- Holds the small servo that turns a parachute latch, and shields it.
- Datum: centre of the canister tube's end; z up, x toward the latch, y along the latch's axis.
- Canister rim: a flat pad facing +y at y = 16.3, out to x = 56, with M3 threads at x = 53, z = -1 and -8.
- Servo: output axis at x = 63, z = -6, pointing to -y. The body is 12.2 wide in x and 22.8 high, from z = 0.1 down. Its ears seat at y = 23.3, with screw holes 8.6 above and 19.2 below the axis. Its back is at y = 41.7.
- Torque: 0.9 N m peak. The latch's spring load doesn't pass through here.
- A 2 kg battery is lifted out close by. Hand or pack may bump upward with 50 N, and must not reach the servo or its leads.
- 40 a year, outdoors.

With no spring load to carry, this can be plastic. A frame with a guard growing out of it would take several set-ups to mill, so at 40 a year I print it in PA12.

The frame is 7 mm thick, from the pad to the servo's ears. Its window is 12.8 x 23.4 mm, 0.3 mm clear all round. The servo's two screws cut their own thread in 1.7 mm holes, 27.8 mm apart, so peak torque loads each with 0.9 / 0.0278 = 32 N. The M3 screws into the rim are only 7 mm apart and see about 130 N, which the full thickness of the frame backs.

The guard is a flat loop, 3.5 mm thick, on the outer side. It reaches to y = 58, 16 mm past the servo's back, and hangs 8 mm below its body, so a pack that rises level meets it first. Its bars are about 5 mm wide round an open middle. The 50 N bump is the hardest case for the nylon and needs a test.

The guard alone wouldn't stop a hand: it stands only beside the servo, and would leave the underside, 12 mm wide, open from below. So a 3 mm floor runs from the frame to y = 42.5, just past the servo's back, joined to the guard, with its top at z = -28, 0.5 mm below the servo's ears. The floor's inner edge slants from x = 45 at the frame to x = 55 at the far end, clear of the battery's strap. Frame and guard go down to z = -31 to carry it. The 50 N test must load the floor's free corner too.

The floor doesn't cover the leads. They leave the servo's top, come down between the floor's inner edge and the canister, at about x = 44, y = 27, in a gap that is under 10 mm there but widens to 21 mm at the floor's far end, so fingers get in, and run on round the tube, where a hand still reaches them. I ask the canister's designer for a printed cover, with a 1 mm hood at its top round the leads' way down from the servo, taped over them on the tube from the rim's lower edge to the base's collar, 13 mm above the deck, with a foot over the leads from there to their hole in the deck, 62 mm from the tube's axis. At 2 mm thick, with a 1 mm groove for the 0.9 mm leads, it stands out no further than the rim along the tube and stays clear of the strap. Until it is fitted, the leads stay within a hand's reach.

The model, in build123d:

```python
"""Servo cradle. A frame round the latch servo, in the rim's coordinates."""

import math
from collections import namedtuple
from build123d import *

CLEAR = {2: 2.4, 3: 3.4, 4: 4.5, 5: 5.5}
PILOT = {2.9: 2.3, 2.2: 1.7}  # for tapping screws in nylon
SERVO_EAR_T = 2.5
LATCH_AT = (63, -6)
LATCH_SERVO_Y, CRADLE_T = 25.8, 7  # the underside of the servo's ears
CRADLE_XS = (49, 73)
CRADLE_ZS = (-31, 6)
CRADLE_SCREWS = [(53, -1), (53, -8)]
CRADLE_Y = LATCH_SERVO_Y - SERVO_EAR_T - CRADLE_T
FENDER_T, FENDER_BAR, FENDER_TIP, FENDER_HEEL = 3.5, 5, (58, -6), 44  # y and z of the bar's end; it stops a pack that rises level
FLOOR_T, FLOOR_END, FLOOR_XS = 3, 42.5, (45, 55)  # the inner edge slants between these, clear of the battery's strap
Servo = namedtuple("Servo", "long wide up down axis ears holes hole_d collar spline")
LATCH_SERVO = Servo(22.8, 12.2, 6.8, 15.9, 6.1, 32.3, [(8.6, 0), (-19.2, 0)], 2.3, 4, 4.8)


def outline(corners, plane=Plane.XY):
    """A sketch through corners (x, y, radius); the radius may be left off."""
    with BuildSketch(plane) as sketch:
        Polygon(*[c[:2] for c in corners], align=None)
        for radius in sorted({c[2] for c in corners if len(c) > 2 and c[2]}):
            spots = [c[:2] for c in corners if c[2:] == (radius,)]
            fillet([v for v in sketch.vertices() if any(math.dist((v.X, v.Y), p) < 1e-4 for p in spots)], radius)
    return sketch.sketch


(inner, outer), (low, high), (x, z), (tip, bar) = CRADLE_XS, CRADLE_ZS, LATCH_AT, FENDER_TIP
face = CRADLE_Y + CRADLE_T
with BuildPart() as part:
    with BuildSketch(Plane.XZ.offset(-face)):
        add(outline([(inner, high, 2), (inner, low + 10, 5), (inner + 4, low, 2), (outer, low), (outer, high, 2)]))
        with Locations((x, z + LATCH_SERVO.axis - LATCH_SERVO.long / 2)):
            RectangleRounded(LATCH_SERVO.wide + 0.6, LATCH_SERVO.long + 0.6, 1.5, mode=Mode.SUBTRACT)
        with Locations(*CRADLE_SCREWS):
            Circle(CLEAR[3] / 2, mode=Mode.SUBTRACT)
        with Locations(*[(x, z + along) for along, _ in LATCH_SERVO.holes]):
            Circle(PILOT[2.2] / 2, mode=Mode.SUBTRACT)
    extrude(amount=CRADLE_T)
    with BuildSketch(Plane.YZ.offset(outer)):
        add(outline([(face, low), (FENDER_HEEL, low, 2), (tip, bar - FENDER_BAR), (tip, bar, 1), (face, bar)]))
        add(outline([(face + 6, low + FENDER_BAR, 2), (FENDER_HEEL - FENDER_BAR / 2, low + FENDER_BAR, 2), (tip - FENDER_BAR - 1, bar - FENDER_BAR, 1), (face + 6, bar - FENDER_BAR, 2)]), mode=Mode.SUBTRACT)
    extrude(amount=-FENDER_T)
    with BuildSketch(Plane.XY.offset(low)):  # the floor keeps a hand off the servo's underside
        add(outline([(FLOOR_XS[0], face), (outer, face), (outer, FLOOR_END), (FLOOR_XS[1], FLOOR_END, 2)]))
    extrude(amount=FLOOR_T)

result = part.part
```
